- The lower half of the socket that holds a drone's motor pod on its arm.
- Datum: where the rotor's axis crosses the arm's axis. Distances run from there toward the frame.
- The arm is a 40 mm carbon tube with a 2 mm wall; it ends at 40 mm.
- The upper half belongs to the pod. Its flat face lies at the height of the tube's axis and has two M4 threads at 74 mm, 28 mm to each side.
- A plastic cover begins at 61.5 mm, and another clamp on the tube at 89 mm. Keep between them.
- The rotor lifts with up to 132 N at the datum, and vibrates.
- Pesticide and washing water.
- 60,000 a year.

Rotor lift tries to tip the pod off the tube, and this half takes the pull. It reaches from 62 to 86 mm, and its screws sit in the middle, 12 mm from either edge. Tipping about its edge on the frame's side loads them with 132 × 86 / 12 = 946 N together.

Two M4 screws at 1.2 N m clamp with about 1.5 kN each, 3 kN together, so the joint stays shut up to about three times that load. More torque would only strain the ears and the thin carbon wall.

I die-cast it in A380. The band round the tube is 3 mm thick. The ears are 6.1 mm thick, because the screws pull 5 mm outside the band: 1,500 N × 5 mm over 149 mm³ is 50 MPa.

The clamp's face stops 0.4 mm short of the pod's, so the screws grip the tube before the metal meets. Screw holes are cored with draft, and the 40 mm bed is used as cast. No machining is left, which counts at 60,000 a year.

CAD program (OpenSCAD, mm):

```openscad
// Pod clamp. The lower half of the socket, which takes the rotor's lift into the tube. Its two M4 screws are tightened to 1.2 N m.

$fn = 96;

TUBE_D = 40;
DRAFT = 1.5;
CLAMP_GAP = 0.4;
CLEAR_M4 = 4.5;
SOCKET = [-86, -40];
POD_CLAMP_END = -62;
POD_CLAMP_EAR = 6.5;
POD_EARS = [[-74, 28], [-74, -28]];

WIDTH = 69;
BOTTOM = -24;
CORNER_R = 6;
HOLE_DRAFT = 2.5;
eps = 0.1;

function lean(height, angle = DRAFT) = abs(height) * tan(angle);

// A round bar along the tube's axis, between two values of x.
module disc(d, start, end) {
    translate([start, 0, 0])
        rotate([0, 90, 0])
            cylinder(d = d, h = end - start);
}

// The half shell around the tube, with an ear on each side.
module shell() {
    disc(TUBE_D + 6, SOCKET[0] - 1, SOCKET[1]);
    translate([SOCKET[0] - 1, -36, -POD_CLAMP_EAR])
        cube([SOCKET[1] - SOCKET[0] + 1, 72, POD_CLAMP_EAR]);
}

// The clamp's outline with rounded corners, narrower toward the bottom by the draft.
module envelope() {
    height = -CLAMP_GAP - BOTTOM;
    hull()
        for (x = [SOCKET[0] + CORNER_R, POD_CLAMP_END - CORNER_R],
             y = [-WIDTH / 2 + CORNER_R, WIDTH / 2 - CORNER_R])
            translate([x, y, BOTTOM])
                cylinder(r1 = CORNER_R - lean(height), r2 = CORNER_R, h = height);
}

// The screw holes, wider toward the top.
module screw_holes() {
    depth = POD_CLAMP_EAR + eps;
    for (p = POD_EARS)
        translate([p[0], p[1], -depth])
            cylinder(r1 = CLEAR_M4 / 2, r2 = CLEAR_M4 / 2 + lean(depth, HOLE_DRAFT), h = depth);
}

difference() {
    intersection() {
        shell();
        envelope();
    }
    // The room for the arm tube.
    disc(TUBE_D, 2 * SOCKET[0], SOCKET[1] + 1);
    screw_holes();
}
```
